We need the foot of a bartending robot's pedestal, ten a year. It stands indoors on four M16 floor anchors at the corners of a 480 mm square, and may cover at most 650 x 650 mm.

Take the centre of that square as datum. A steel tube, 200 mm square with 6 mm walls, is welded upright on the centre. Two steel gussets, 16 mm thick, stand against its left and right sides, centred 69 mm behind the middle. Their feet run out to 190 mm from the centre and are welded down too.

Seven supply leads drop inside the tube into a floor duct under the centre; leave them at least 50 mm. The robot weighs 145 kg. Its arms, 1.1 m up, can put 360 N m of overturning moment into the tube, and the shoulders should move well under half a millimetre from it. People will handle and brush past the edges.

The plate is welded to a steel tube and gussets, so it is S235, laser-cut and painted with them. I make it 560 mm square, which leaves 40 mm from each anchor's centre to the edge, and round the corners to 30 mm.

Stiffness sets the thickness. The tube tips over one of its faces, where the floor holds the plate up. The robot's weight, 1420 N on a 100 mm arm, takes 142 N m off the 360. The other 218 N m, over the 340 mm to the far anchors, load that pair with 640 N, on a 140 mm arm from the tube's near face. The tube grips only 200 mm of the plate's width, so I count no more. At 12.7 mm the plate bends by about 0.08 mm there, which is roughly 0.26 mm at shoulder height. Standing on its anchors alone, clear of the floor, it would give 0.44 mm, so it must be bedded on the floor under the tube's walls. Half the thickness would give eight times as much, over 2 mm. Stress is only about 17 MPa.

The anchor holes are 18 mm, for M16 with some play. A 60 mm hole in the middle passes the leads. The upper edges are broken by 0.5 mm for hands and paint. In the middle hole the leads would rub on a sharp laser-cut edge, so both edges of that hole are broken by 0.5 mm too, before the tube is welded on.

The part in CadQuery (millimetres):

```python
"""Floor plate."""

import cadquery as cq

FLOOR_PLATE, FLOOR_T, ANCHOR_PITCH, ANCHOR_D = 560, 12.7, 480, 18
PLATE_BREAK = 0.5  # chamfer on the free edges of floor plate and gussets
WELL_D = 60


def make_floor_plate():
    return (
        cq.Workplane("XY")
        .box(FLOOR_PLATE, FLOOR_PLATE, FLOOR_T, centered=(True, True, False))
        .edges("|Z")
        .fillet(30)
        .faces(">Z")
        .workplane(origin=(0, 0, FLOOR_T))
        .rarray(ANCHOR_PITCH, ANCHOR_PITCH, 2, 2)
        .hole(ANCHOR_D)
        .faces(">Z")
        .workplane(origin=(0, 0, FLOOR_T))
        .hole(WELL_D)
        .faces(">Z")
        .edges()
        .chamfer(PLATE_BREAK)
        # both edges are broken, for the leads
        .faces("<Z")
        .edges(cq.selectors.NearestToPointSelector((0, 0, 0)))
        .chamfer(PLATE_BREAK)
    )


result = make_floor_plate()
```
